On a bed's foot section a steel tube, 50 x 25 mm with a 1.5 mm wall and 3 mm corners, reaches out to the side. A second tube is welded to its flank, 6 mm short of the free end, and runs along the bed's edge. Someone sitting on that second tube, up to 260 mm from the first one's axis, twists the first with about 260 N m. This part must keep the free end from being pushed out of square. The deck board lies on the tube's top, and the edge padding begins 35 mm beyond its end. The tube's other end is sealed, and all is oven coated. Quantity: 8,000 a year.

While the tube keeps its shape, the twist costs only 260 N m / (2 x 48.5 x 23.5 x 1.5 mm) = 76 MPa of shear. An open end would lean over into a lozenge instead and bend the thin walls at their corners. A push-in plastic plug is too soft to stop that, so the end gets a welded steel plate.

It is S355, 4 mm thick, laser cut and tumbled. At 48.5 x 23.5 mm it ends on the middle of the tube's wall, which leaves a 0.75 mm ledge all round for the weld and keeps the plate below the board. The 2 mm corners follow the tube's. A 4.5 mm hole in the middle vents the tube.

The model, in CadQuery:

```python
"""Outrigger cap. Keeps the tube square where the edge outrigger twists it; the hole vents it."""

import cadquery as cq

SCREW_HOLE = 4.5
BEARER = (50, 25, 1.5, 3)
THIN = 4

w, h = ((side - BEARER[2]) / 2 for side in BEARER[:2])

result = (
    cq.Workplane("YZ")
    .box(2 * w, 2 * h, THIN)
    .edges("|X")
    .fillet(2)
    .faces(">X")
    .workplane(origin=(0, 0, 0))
    .hole(SCREW_HOLE)
)
```
